- Seals the ring gap between a slew drive's fixed housing and its turning cover.
- Datum: z = 0 at the bottom of the seal's seat, upward to the open air.
- Housing: bore 536 mm, open at the top, ending at z = 7. A groove at its foot, from z = 0 to 2.5, is 2 mm deep.
- Cover: plain black-painted steel rim, 522 mm across from z = 3 upward. Below that it tapers inward at 20°, to 517 mm. It is lowered in from above after the seal.
- The rim turns at 1 rpm, either way.
- Rain and dust from above, IP65; grease from below must be able to escape when the drive is regreased.
- -15 to +70 °C. 2,000 a year, replaceable once the cover is off.

The gap is 7 mm wide and the rim moves at only 0.03 m/s, so a plain rubber lip is enough, without a spring. NBR suits the grease and the temperatures. The seal is compression moulded as an endless ring, because a glued joint would leave a spot for water.

The foot is 3 mm high in a 2.5 mm groove. The 0.5 mm squeeze holds it, with no glue to scrape off at a change. The body above presses 0.2 mm into the housing's bore.

The lip leans up and inward to a free bore of 519.6 mm, so the cover bends it back by 1.2 mm. Pointing outward, it is pressed on by what comes from above and lifted by grease from below. The cover's tapered end is smaller than the free lip and enters without folding it.

The cover's black paint is a weak spot: the lip would wear through it, and rust there would then wear the lip. The rim must be masked up to z = 12 when the cover is painted, and greased there before it is lowered in.

The lip ends in a 1 mm flat, so the mould can part away from the sealing edge.

CAD program (build123d, mm):

```python
"""Outer lip seal."""

from build123d import *

OUTER_SEAT_D = 536
LIP_SECTION = [(-1.4, 0), (3, 0), (3, 3.2), (8.2, 8), (8.2, 9), (7.4, 9), (3, 6), (-0.2, 6), (-0.2, 3), (-1.4, 3)]


def turned(*points):
    with BuildPart() as body:
        with BuildSketch(Plane.XZ):
            Polygon(*points, align=None)
        revolve(axis=Axis.Z)
    return body.part


result = turned(*[(OUTER_SEAT_D / 2 - across, z) for across, z in LIP_SECTION])
```
